A 16 mm brushless motor drives a servo's gear train through this pinion.

1. Motor shaft: 1.5 mm, ending in a knurled part 1.05 mm across and 1.8 mm long. The pinion must not slip at 24 mN m, the stall torque.
2. Mating wheel: 52 teeth, module 0.3, 20 degrees, profile shift -0.5, 9 mm between axes; reduction 6.5:1. Its face lies 0.25 to 1.45 mm from the shaft's shoulder and can rise by 0.2 mm.
3. The motor is fitted with the pinion already on it, through a 4 mm hole.
4. Speed up to 39,100 rpm, greased.
5. The finest hob to hand is module 0.3; 3,000 pinions are needed a year.

At 6.5:1 the pinion gets 8 teeth. A shift of +0.5 takes away nearly all the undercut that so few teeth would have, and fits the wheel's -0.5. The tips, shortened a little, measure 3.21 mm and pass the 4 mm hole freely.

The root circle is 1.95 mm and the bore 1.00 mm, so the wall is under half a millimetre. That has to survive being pressed over a knurl. I use 42CrMo4 hardened to 45 HRC, which stays tougher than a fully hard case would at this thickness.

The bore is held between 1.000 and 1.035 mm, so even the largest one is bitten by the 1.05 mm knurl. A 0.3 mm lead-in at the motor's end starts it straight.

The length is 1.8 mm, the whole knurl, and it covers the wheel's face even when the wheel has risen. The teeth are hobbed right through.

The part in CadQuery (millimetres):

```python
"""Motor pinion. Its lead-in is at the top, which goes toward the motor."""

import math
import cadquery as cq

LEAD_IN, LEAD_IN_ANGLE = 0.3, 30  # at the bore's mouth: length, and angle to the axis
TAPER = LEAD_IN * math.tan(math.radians(LEAD_IN_ANGLE))


class Gear:
    def __init__(self, module, teeth, shift, backlash, pressure_angle, trim=0):
        self.module = module
        self.teeth = teeth
        self.shift = shift
        self.backlash = backlash
        self.pressure_angle = pressure_angle
        self.trim = trim


MOTOR_PINION = Gear(0.3, 8, 0.5, 0.01, 20, 0.15)
MOTOR_PINION_L = 1.8
MOTOR_PINION_BORE = 1


def tip_d(gear):
    return gear.module * (gear.teeth + 2 + 2 * gear.shift - 2 * gear.trim)


def root_d(gear):
    return gear.module * (gear.teeth - 2.5 + 2 * gear.shift)


def half_tooth(gear, r):
    """Half the angle, in radians, that an involute tooth covers at radius r."""
    angle, pitch_r = math.radians(gear.pressure_angle), gear.module * gear.teeth / 2
    thickness = gear.module * (math.pi / 2 + 2 * gear.shift * math.tan(angle)) - gear.backlash
    local = math.acos(min(1, pitch_r * math.cos(angle) / r))
    return thickness / 2 / pitch_r + (math.tan(angle) - angle) - (math.tan(local) - local)


def polar(r, angle):
    return r * math.cos(angle), r * math.sin(angle)


def gear_outline(gear):
    """Involute teeth with round roots, the first of them on +X."""
    tip, root, pitch = tip_d(gear) / 2, root_d(gear) / 2, 2 * math.pi / gear.teeth
    foot = root + 0.3 * gear.module
    radii = [foot + (tip - foot) * k / 4 for k in range(5)]
    outline = cq.Workplane("XY")
    for k in range(gear.teeth):
        mid = k * pitch
        up, down = ([polar(r, mid + side * half_tooth(gear, r)) for r in radii] for side in (-1, 1))
        outline = (
            outline.spline(up)
            .threePointArc(polar(tip, mid), down[-1])
            .spline(down[::-1])
            .threePointArc(polar(root, mid + pitch / 2), polar(foot, mid + pitch - half_tooth(gear, foot)))
        )
    return outline.close()


def bore_with_lead_in(d, depth):
    """What is cut away for a seat that goes down from the origin."""
    return (
        cq.Workplane("XZ")
        .polyline([(0, 0), (d / 2 + TAPER, 0), (d / 2, -LEAD_IN), (d / 2, -depth), (0, -depth)])
        .close()
        .revolve(360, (0, 0, 0), (0, 1, 0))
    )


bore = bore_with_lead_in(MOTOR_PINION_BORE, MOTOR_PINION_L)
pinion = gear_outline(MOTOR_PINION).extrude(MOTOR_PINION_L).cut(bore.translate((0, 0, MOTOR_PINION_L)))

result = pinion
```
